Below the drive motor, a rover's leg is a hollow strut that carries the wheel's axle and hides the wires of a propeller motor in the wheel. Eight struts are needed a year, in a workshop that does not work carbon fibre.

Measured down from the strut's upper end:

- A block closes the upper end with a glued plug that reaches 27 mm in. The block is made to suit the strut.
- The axle's centre is at 106 mm. A second block, also made to suit, is glued round the strut from 89 mm down. The strut may run up to 17 mm past the axle.
- A flat leg plate is glued to the outboard side at the top.
- Three 3 mm wires, with plugs 4.6 mm across, 24 mm long with their sockets, enter on the inboard side between the blocks, run down inside, and leave outboard through a 12.5 mm way centred at 103.5 mm.
- A bolt in a 5 mm liner crosses the strut at the axle's centre.
- Bending: 6.4 N m.

A square tube suits the flat plate that is glued to its side, and it cannot turn in its glued sockets as a round one could. I take stock phenolic tube, 20 mm square with 1.5 mm walls, saw it to 120 mm and drill it in a jig. The 17 mm inside gives three plugged wires room to pass and turn.

The length runs 14 mm past the axle, so the lower block grips the tube on both sides of it.

Holes go through one wall at a time. The wires enter by a 12 mm hole at 38 mm, between plug and lower block. They leave by a 13 mm hole at 103.5 mm, and the bolt has a 6 mm hole opposite.

The wire entry is the weakest free section. With 12 mm gone from one wall, about 356 mm³ of section modulus is left, and 6.4 N m gives 18 MPa. Laminate bears several times that.

The model, in CadQuery:

```python
"""Leg tube. Lies along -y from its upper end, z outboard. Distances down the leg count from the hip axis, 62 mm above that end."""

import cadquery as cq

LEG = 168  # hip axis to axle
TUBE, TUBE_WALL, TUBE_R, TUBE_FROM, TUBE_L = 20, 1.5, 2, 62, 120
WIRE_DOWN, WIRE_D = 100, 12  # the hole where the motor's wires enter
BOLT_WAY_D = 5.5
WAY_D, WAY_AT = 12.5, (0, 2.5)  # one way through the axle, for the bolt and for the wires with their plugs on


def rounded_bar(width, radius):
    """A square bar with rounded long edges, as long as the tube."""
    return cq.Workplane("XZ").rect(width, width).extrude(TUBE_L).edges("|Y").fillet(radius)


TUBE_HOLES = [(WIRE_DOWN, -1, WIRE_D), (LEG, -1, BOLT_WAY_D + 0.5), (LEG - WAY_AT[1], 1, WAY_D + 0.5)]  # down the leg, side, diameter

tube = rounded_bar(TUBE, TUBE_R).cut(rounded_bar(TUBE - 2 * TUBE_WALL, TUBE_R - TUBE_WALL))
for down, side, diameter in TUBE_HOLES:
    tube = tube.cut(
        cq.Workplane("XY", origin=(0, TUBE_FROM - down, 0)).circle(diameter / 2).extrude(side * TUBE / 2)
    )

result = tube
```
